- Closes the skirt of a driverless vehicle at its left rear corner, between two straight steel skirts. Heights are from the floor, other sizes from the two outer faces.
- The straight skirts are 1.9 mm thick and end 115.5 mm from the corner.
- Their section, to be carried round: a face from 30 to 138 mm, with 8 mm edges; below, a lip 30 mm inward; above, a shoulder that rises inward at 8° to a groove wall 36 mm in, which ends at 154.5 mm.
- In plan the body's corner has a radius of 115 mm.
- A steel shelf lies above, its underside at 88.1 mm, with M5 threads at 38/104 and 104/38 mm.
- Shoes and hand trucks will knock it. For service, the straight skirts come off before it.
- 120 a year.

The section has a lip, a shoulder and a groove, and all of it runs round a quarter circle. In sheet metal that would take a press tool, which 120 a year don't repay. I print it in ASA, which is tough and can be painted to match the steel.

The wall is 4 mm, about twice the steel's, because plastic has to take the same kicks. The quarter turn ends 115 mm from the faces, so a joint of 0.5 mm remains to each skirt.

A 6 mm ledge inside lies against the shelf's underside. Two M5 screws go up through it, out of sight, and its inner corner is cut off.

The ledge holds the face only at mid-height. So a tongue at each end, 4 mm thick and 84 mm high, reaches 18 mm past the joint, 0.3 mm behind the steel skirt. Skirt and corner then back each other.

The part in CadQuery (millimetres):

```python
"""Rear corner."""

from math import cos, radians, sqrt, tan
import cadquery as cq

THIN = 1.52
SHEET = 1.9
PLATE_6 = 6.35
CLEAR = {3: 3.4, 4: 4.5, 5: 5.5, 6: 6.6, 8: 9, 10: 11, 12: 13.5}  # ISO 273
SEAM = 0.5
FLOOR_GAP, SKIRT_TOP, GROOVE_TOP, GROOVE_DEPTH = 30, 138, 155, 36
EDGE_R, CORNER, SHOULDER_SLOPE = 8, 115, 8
SKIRT_LIP = 30
CORNER_WALL = 4
CORNER_LEDGE = 6
PAN_TOP = 196
FRAME_TUBE = (50, 100, 4)
FRAME_TOP = PAN_TOP - THIN
FRAME_BOTTOM = FRAME_TOP - FRAME_TUBE[1]
SHELF_Z = FRAME_BOTTOM - PLATE_6
REAR_LEDGE_HOLES = [(38, 104), (104, 38)]


def outline(corners, radii):
    """A polygon, rounded at the corners that have a radius."""
    shape = cq.Sketch().polygon([*corners, corners[0]])
    for corner, radius in zip(corners, radii):
        if radius:
            shape = shape.reset().vertices(cq.selectors.NearestToPointSelector((*corner, 0))).fillet(radius)
    return shape.reset()


def skirt_section(wall, groove=GROOVE_DEPTH):
    """Across the skirt: x is inward from its face, y is up from the floor. It ends 0.5 below the vehicle's body covers, which begin at 155, so that it comes off outward."""
    slope = tan(radians(SHOULDER_SLOPE))
    under = SKIRT_TOP - wall / cos(radians(SHOULDER_SLOPE))  # underside of the shoulder, at x = 0
    top = GROOVE_TOP - SEAM
    outer = [(groove, top), (groove, SKIRT_TOP + GROOVE_DEPTH * slope), (0, SKIRT_TOP), (0, FLOOR_GAP), (SKIRT_LIP, FLOOR_GAP)]
    inner = [
        (SKIRT_LIP, FLOOR_GAP + wall),
        (wall, FLOOR_GAP + wall),
        (wall, under + wall * slope),
        (groove + wall, under + (groove + wall) * slope),
        (groove + wall, top),
    ]
    return outline(outer + inner, [0, 2, EDGE_R, EDGE_R, 0, 0, EDGE_R - wall, EDGE_R - wall, 2 + wall, 0])


corner = (
    cq.Workplane("XZ", origin=(0, CORNER, 0))
    .placeSketch(skirt_section(CORNER_WALL))
    .revolve(90, (CORNER, 0, 0), (CORNER, 1, 0))
)

# The ledge reaches into the wall, 2 from its face
ledge_r = CORNER - 2
ledge_end = CORNER - 1
ledge_x = CORNER - sqrt(ledge_r**2 - 1)
ledge_mid = CORNER - ledge_r / sqrt(2)
ledge = (
    cq.Workplane("XY", origin=(0, 0, SHELF_Z))
    .moveTo(ledge_end, ledge_x)
    .lineTo(ledge_end, CORNER - 49)
    .lineTo(CORNER - 49, ledge_end)
    .lineTo(ledge_x, ledge_end)
    .threePointArc((ledge_mid, ledge_mid), (ledge_end, ledge_x))
    .close()
    .extrude(-CORNER_LEDGE)
)

tongue_x = SHEET + 0.3 + CORNER_WALL / 2
tongue_y = CORNER + 3
tongues = (
    cq.Workplane("XY", origin=(0, 0, FLOOR_GAP + 12))
    .moveTo(tongue_x, tongue_y)
    .rect(CORNER_WALL, 30)
    .moveTo(tongue_y, tongue_x)
    .rect(30, CORNER_WALL)
    .extrude(SKIRT_TOP - FLOOR_GAP - 24)
)

holes = (
    cq.Workplane("XY", origin=(0, 0, SHELF_Z))
    .pushPoints(REAR_LEDGE_HOLES)
    .circle(CLEAR[5] / 2)
    .extrude(-CORNER_LEDGE)
)

result = corner.union(ledge).union(tongues).cut(holes)
```
